- Keeps rain and hose water out of a motor controller's housing where it stands on its flat aluminium deck.
- Datum: the middle of the housing.
- Housing foot: 143 x 64 mm, corners of 5 mm. Its walls are 2 mm thick, with bosses in the corners.
- Four M4 screws at ±63.5 mm along and ±27.5 mm across draw it down.
- Once closed, the housing must stand 0.8 mm above the deck, so that its cable slot meets the motor's.
- A cable bush with an 18 mm flange stands on the deck, 44.5 mm from the middle, and must stay free.
- The housing comes off for repairs.
- 1,200 a year.

A flat joint with a set gap of 0.8 mm asks for a flat gasket. EPDM stands up to weather and water. I take 1 mm sheet, which the screws squeeze by a fifth. Only the rubber stops them, and full torque would squeeze it further. So once the housing rests on the gasket and all four screw heads touch, each screw gets 0.2 / 0.7 = 0.3 of a turn, crosswise and in small steps, and threadlocker holds it there. The gasket is cut by laser, so there is no tool, and it is bonded to the deck so that it stays in place when the housing comes off.

The outline follows the housing's foot. The window is 131 x 43 mm. That leaves a band of 6 mm at the ends and 10.5 mm along the sides, which covers the thin walls with room to spare and runs round the inside of the screws. Between each 4.5 mm screw hole and the window 4.15 mm of rubber remain, so water that creeps up a screw stays outside. The cable bush stands free in the window.

The part in build123d (millimetres):

```python
"""Housing gasket. The origin lies on the deck at the motor's axis; the middle of the housing is at x = -129.5."""

from build123d import *

CLEAR = {3: 3.4, 4: 4.5, 5: 5.5}
SIDES = (-1, 1)
FLAT_SEAL_FREE = 1
POD_W = 64
POD_SCREW_Y = 27.5
ESC_SPAN = (-201, -58)
ESC_SCREWS = [(x, y * POD_SCREW_Y) for x in (-193, -66) for y in SIDES]


def pierce(points, d):
    with Locations(*points):
        Circle(d / 2, mode=Mode.SUBTRACT)


with BuildPart() as seal:
    with BuildSketch():
        with Locations((sum(ESC_SPAN) / 2, 0)):
            RectangleRounded(ESC_SPAN[1] - ESC_SPAN[0], POD_W, 5)
            RectangleRounded(ESC_SPAN[1] - ESC_SPAN[0] - 12, 2 * POD_SCREW_Y - 12, 5, mode=Mode.SUBTRACT)
        pierce(ESC_SCREWS, CLEAR[4])
    extrude(amount=FLAT_SEAL_FREE)

result = seal.part
```
